- Drives the hollow input sleeve of a robot's elbow reducer from a motor beside it.
- Datum: the sleeve's end face, distances toward the motor.
- Sleeve: 58 mm outside, standing 4 mm out of the reducer's case; six M4 threads on 49 mm, 10 mm deep.
- Pinion: 24 teeth, module 1.5, 20°; axis 66 mm away; its teeth run from 5 to 21 mm.
- A cable tube, 35 mm across, passes through the middle and turns at another speed.
- Gear room: 104 mm across, with its roof at 23 mm.
- Pinion torque 3.18 N m, 9.54 at starting; up to 4500 rpm, with frequent reversals.
- Runs in grease, 0 to 45 °C.
- 300 a year.

An axis distance of 66 mm at module 1.5 means 88 teeth in all, so this gear has 64. It is 99 mm over the tips and clears the room by 2.5 mm.

Starting torque here is 9.54 × 64/24 = 25.4 N m, or 530 N at the teeth. With a width of 14 mm the root stress is about 530 / (14 × 1.5 × 0.42) = 60 MPa. Wear from constant reversing matters more, so I use 16MnCr5: turned, hobbed, case-hardened and ground. The teeth run from 6 to 20 mm, so the pinion overlaps them by 1 mm at each end.

A 68 mm hub reaches back to the sleeve, and a recess 2.5 mm deep centres it on the outside. The hub then ends 1.5 mm short of the reducer's case. The bore is 39 mm, 2 mm clear of the tube all round.

The M4 heads are sunk 5 mm. Only 3 mm remain to the roof, so heads standing on the face would strike it.

The part in build123d (millimetres):

```python
"""Small gear. z = 0 is its face toward the motor, 20 mm from the sleeve's end, and z runs back toward the sleeve."""

import math
from typing import NamedTuple
from build123d import *

CENTRE = (0, 0)
LEAD = 0.6  # lead-in chamfer of seats and spigots
PLAY = 0.03  # a pilot is so much under its bore
PITCH = {3: 0.5, 4: 0.7, 5: 0.8, 6: 1, 8: 1.25, 10: 1.5, 12: 1.75, 16: 2}
CLEAR = {3: 3.4, 4: 4.5, 5: 5.5, 6: 6.6, 8: 9, 10: 11, 12: 13.5, 16: 18}
SPOT = {3: 6.5, 4: 8, 5: 10, 6: 11, 8: 15, 10: 18, 12: 20, 16: 32}  # counterbores
POINT = 140
JIG_POINT = 118
CUT = Mode.SUBTRACT
Z = Vector(0, 0, 1)


def spot(axis, level, u, v):
    return Vector({"X": (level, u, v), "Y": (u, level, v), "Z": (u, v, level)}[axis])


def sign(x):
    return 1 if x > 0 else -1


def polar(r, angle, centre=CENTRE):
    return centre[0] + r * math.cos(math.radians(angle)), centre[1] + r * math.sin(math.radians(angle))


def ring(pcd, count, start=0, centre=CENTRE):
    return [polar(pcd / 2, start + k * 360 / count, centre) for k in range(count)]


def circle(d, centre=CENTRE):
    """An outline is a list of circles (u, v, r) with a band laid round them anticlockwise; a negative r is a hollow."""
    return [(*centre, d / 2)]


def rounded(points, radius=0):
    """The outline of a polygon; a third number at a corner is its own radius."""
    if sum(p[0] * q[1] - q[0] * p[1] for p, q in zip(points, points[1:] + points[:1])) < 0:
        points = points[::-1]
    out = []
    for p, q, s in zip(points[-1:] + points[:-1], points, points[1:] + points[:1]):
        a, b = Vector(q[0] - p[0], q[1] - p[1]).normalized(), Vector(s[0] - q[0], s[1] - q[1]).normalized()
        turn = math.atan2(a.cross(b).Z, a.dot(b))
        r = q[2] if len(q) > 2 else radius
        inward = (b - a).normalized() * (r / math.cos(turn / 2))
        out.append((q[0] + inward.X, q[1] + inward.Y, r * sign(turn)))
    return out


def oblong(u0, u1, v0, v1, radius):
    return rounded([(u0, v0), (u1, v0), (u1, v1), (u0, v1)], radius)


def arcs(outline):
    """Each circle of an outline with the directions of the band's normal where it arrives and leaves."""
    if len(outline) == 1:
        return [(*outline[0], 0, 180), (*outline[0], 180, 360)]
    normal = [math.degrees(math.atan2(q[1] - p[1], q[0] - p[0]) - math.acos((p[2] - q[2]) / math.dist(p[:2], q[:2]))) for p, q in zip(outline, outline[1:] + outline[:1])]
    return [(u, v, r, a, a + (b - a) % 360 - 360 * (r < 0)) for (u, v, r), a, b in zip(outline, normal[-1:] + normal[:-1], normal)]


def band(outline, place):
    """The outline as a wire; place(u, v) gives its points."""
    if len(outline) == 1:
        u, v, r = outline[0]
        across, up = place(u + 1, v) - place(u, v), place(u, v + 1) - place(u, v)
        return Wire([Edge.make_circle(r, Plane(place(u, v), across, across.cross(up)))])
    bends = [[place(*polar(r, t, (u, v))) for t in (a, (a + b) / 2, b)] for u, v, r, a, b in arcs(outline)]
    edges = []
    for bend, following in zip(bends, bends[1:] + bends[:1]):
        if (bend[0] - bend[2]).length > 1e-6:
            edges.append(Edge.make_three_point_arc(*bend))
        edges.append(Edge.make_line(bend[2], following[0]))
    return Wire(edges)


def sketch(axis, level, outline):
    return Face(band(outline, lambda u, v: spot(axis, level, u, v)))


def slab(axis, outline, a, b, mode=Mode.ADD):
    """A straight extrusion from level a to level b."""
    return add(Solid.extrude(sketch(axis, a, outline), spot(axis, b - a, 0, 0)), mode=mode)


def turned(axis, profile, centre=CENTRE, mode=Mode.ADD):
    """A revolve of (diameter, level) corners; a third number rounds the corner."""
    section = band(rounded([(p[0] / 2, *p[1:]) for p in profile]), lambda r, level: spot(axis, level, centre[0] + r, centre[1]))
    return add(Solid.revolve(Face(section), 360, Axis(spot(axis, 0, *centre), spot(axis, 1, 0, 0))), mode=mode)


class Holes(NamedTuple):
    """Holes from the level mouth to the level end. fit: "drill", "ream" or "tap" (d is the thread); head: a counterbore (diameter, its top), whose floor is the mouth; sink: a countersink's diameter."""
    axis: str
    spots: list
    mouth: float
    end: float
    d: float
    fit: str = "drill"
    blind: bool = False
    head: tuple = None
    sink: float = 0
    pitch: float = 0
    point: float = POINT

    def core(self):
        size = self.d - {"tap": self.pitch or PITCH.get(self.d), "ream": 0.2, "drill": 0}[self.fit]
        return size if self.fit == "drill" else round(size, 1) if size < 13 else size // 0.25 * 0.25

    def run_out(self):
        """How far the drill goes on at its full diameter; in a jig the reamer follows it all the way."""
        return {"tap": 2 * (self.pitch or PITCH.get(self.d, 1)), "ream": 0.6 * (self.point != JIG_POINT), "drill": 0}[self.fit] if self.blind else 0

    def solids(self):
        way = sign(self.end - self.mouth)
        top = [(0, self.head[1]), (self.head[0], self.head[1]), (self.head[0], self.mouth), (self.d, self.mouth)] if self.head else [(0, self.mouth), (self.d, self.mouth)]
        if self.sink:
            top[-1:] = [(self.sink, self.mouth), (self.d, self.mouth + way * (self.sink - self.d) / 2)]
        foot, tip = self.end + way * self.run_out(), way * self.core() / 2 / math.tan(math.radians(self.point / 2))
        step = [(self.core(), self.end), (self.core(), foot)] if self.run_out() else []
        with BuildPart(mode=Mode.PRIVATE) as hole:
            turned(self.axis, [*top, (self.d, self.end), *step, (0, foot + tip * self.blind)])
        return [hole.solid().moved(Location(spot(self.axis, 0, *s))) for s in self.spots]

    def places(self, level=None):
        """Where screws stand that go in at the mouth, or at another level."""
        out = spot(self.axis, sign(self.mouth - self.end), 0, 0)
        return [Location(Plane(spot(self.axis, self.mouth if level is None else level, *s), z_dir=out)) for s in self.spots]

    def threads(self, male=False):
        return [{"male": male, "d": self.d, "pitch": self.pitch or PITCH[self.d], "from": spot(self.axis, self.mouth, *s), "to": spot(self.axis, self.end, *s)} for s in self.spots]


def bolted(axis, spots, size, seat, end, top=None):
    """Clearance holes for screws whose heads bear on the level seat; with top, in a counterbore from there."""
    return Holes(axis, spots, seat, end, CLEAR[size], head=None if top is None else (SPOT[size], top))


def machine(*features, at=Pos()):
    for feature in features:
        add([at * solid for solid in feature.solids()], mode=CUT)


class Reducer(NamedTuple):
    """A hollow cycloidal reducer with its tube, gears and motor seat. Levels count from the carrier's face toward the motor."""
    carrier: float
    body: float
    flange: float
    flange_from: float
    seat: float
    length: float
    sleeve: float
    sleeve_end: float
    sleeve_pcd: float
    case_pcd: float
    case_m: int
    case_n: int
    carrier_spots: list
    carrier_m: int
    tube: float
    tube_bore: float
    tube_flange: float
    seal: tuple
    module: float
    teeth: tuple
    gear_from: float
    gear_to: float
    roof: float
    motor: float
    ratio: float
    port_r: float
    port_angle: float
    case_dowel: int

    def offset(self):
        """From the joint's axis to the motor's."""
        return self.module * sum(self.teeth) / 2

    def port(self):
        """The hole through the carrier, by which grease leaves that has passed the whole reducer."""
        return polar(self.port_r, self.port_angle)

    def pin(self):
        return polar(math.hypot(*self.carrier_spots[0]), 180 - self.port_angle)

    def case_pin(self, centre=CENTRE):
        return centre[0] - self.case_pcd / 2, centre[1]

    def tube_spots(self):
        return ring((self.tube + self.tube_flange) / 2 + 1, 4, 45)

    def case_bolts(self):
        return bolted("Z", ring(self.case_pcd, self.case_n, 180 / self.case_n), self.case_m, self.flange_from + self.case_m + 0.5, self.seat, self.flange_from)


def trefoil(pcd, spread):
    """Three groups of three screws, which leave the way up the arm free."""
    return [polar(pcd / 2, group + k * spread) for group in (30, 150, 270) for k in (-1, 0, 1)]


SMALL = Reducer(126, 154, 188, 8, 26, 60, 58, 66, 49, 172, 6, 16, trefoil(88, 26), 8, 35, 30, 56, (52, 7), 1.5, (64, 24), 72, 86, 89, 103, 59, 42, 210, 6)  # 410 N m, J3
KEYWAY = {3: 1.4, 5: 2.3, 6: 2.8}  # DIN 6885, depth in the hub


class Round(NamedTuple):
    """A turned piece: its outside and its bore as (diameter, level) corners, both with rising levels."""
    axis: str
    outside: list
    inside: list = None

    def part(self):
        inside = self.inside or [(0, self.outside[0][1]), (0, self.outside[-1][1])]
        with BuildPart(mode=Mode.PRIVATE) as piece:
            turned(self.axis, self.outside + inside[::-1])
        return piece.part


def steps(start, *runs, lead=LEAD, bore=False):
    """Corners from the level start through runs of (diameter, end level), with a chamfer at both ends and on each step's edge; a low step is a ramp."""
    out, inward = [], -2 * lead * (-1 if bore else 1)
    for k, (d, end) in enumerate(runs):
        proud = lambda i: not 0 <= i < len(runs) or (runs[i][0] > d + 3 * lead if bore else runs[i][0] < d - 3 * lead)
        ramp = lambda i: 2 * lead * ((runs[i][0] > d) == bore)
        out += [(d + inward, start), (d, start + lead)] if proud(k - 1) else [(d, start + ramp(k - 1))]
        out += [(d, end - lead), (d + inward, end)] if proud(k + 1) else [(d, end - ramp(k + 1))]
        start = end
    return out


BACKLASH = 0.05


def tooth_angle(r, module, teeth):
    """Half a tooth's angle at the radius r: involute, 20 degrees."""
    involute = lambda a: math.tan(a) - a
    base = module * teeth / 2 * math.cos(math.radians(20))
    return math.degrees((math.pi / 2 - BACKLASH) / teeth + involute(math.radians(20)) - involute(math.acos(min(base / r, 1))))


def spur_outline(module, teeth, z):
    pitch = module * teeth / 2
    root, tip = pitch - 1.25 * module, pitch + module
    low = max(pitch * math.cos(math.radians(20)), root + 0.35 * module)
    radii = [low + (tip - low) * k / 4 for k in range(5)]
    foot = tooth_angle(low, module, teeth) + math.degrees(0.25 * module / root)
    edges = []
    for k in range(teeth):
        at = lambda r, a: Vector(*polar(r, k * 360 / teeth + a), z)
        up, down = ([at(r, side * tooth_angle(r, module, teeth)) for r in radii] for side in (-1, 1))
        knee = lambda side: at(root + 0.12 * module, side * (foot - math.degrees(0.17 * module / root)))
        edges += [Edge.make_three_point_arc(at(root, -foot), knee(-1), up[0]), Edge.make_spline(up), Edge.make_line(up[-1], down[-1]), Edge.make_spline(down[::-1]),
                  Edge.make_three_point_arc(down[0], knee(1), at(root, foot)), Edge.make_line(at(root, foot), at(root, 360 / teeth - foot))]
    return Face(Wire(edges))


class Gear(NamedTuple):
    """A spur gear with a hub above its teeth. It sits on a keyed shaft, or is screwed to a sleeve that enters the seat in its hub."""
    module: float
    teeth: int
    width: float
    hub: float
    length: float
    bore: float
    key: float = 0
    seat: tuple = None
    bolts: Holes = None

    def blank(self):
        inside = [(self.bore, self.length - self.seat[1]), (self.seat[0], self.length)] if self.seat else [(self.bore, self.length)]
        return Round("Z", [(self.module * (self.teeth + 2), 0), (self.module * (self.teeth + 2), self.width), (self.hub, self.width), (self.hub, self.length - 0.4), (self.hub - 0.8, self.length)], steps(0, *inside, lead=0.4, bore=True))

    def part(self):
        with BuildPart() as gear:
            add(self.blank().part())
            with BuildPart(mode=Mode.SUBTRACT):
                slab("Z", circle(self.module * (self.teeth + 4)), 0, self.width)
                extrude(spur_outline(self.module, self.teeth, 0), self.width, dir=(0, 0, 1), mode=CUT)
            if self.key:
                slab("Z", oblong(0, self.bore / 2 + KEYWAY[self.key], -self.key / 2, self.key / 2, 0), 0, self.length, CUT)
            if self.bolts:
                machine(self.bolts)
        return gear.part


def centre_gear(unit, size, hub):
    back = unit.gear_to - unit.sleeve_end
    return Gear(unit.module, unit.teeth[0], unit.gear_to - unit.gear_from, hub, back + 2.5, unit.tube + 4, seat=(unit.sleeve + PLAY, 2.5), bolts=bolted("Z", ring(unit.sleeve_pcd, 6), size, size + 1, back, 0))


SMALL_GEAR = centre_gear(SMALL, 4, 68)


def level(frame, z, flip=False):
    return frame * Pos(0, 0, z) * Rot(180 * flip, 0, 0)


def way(frame, direction=Z):
    return (frame * Pos(direction)).position - frame.position


result = SMALL_GEAR.part()
```
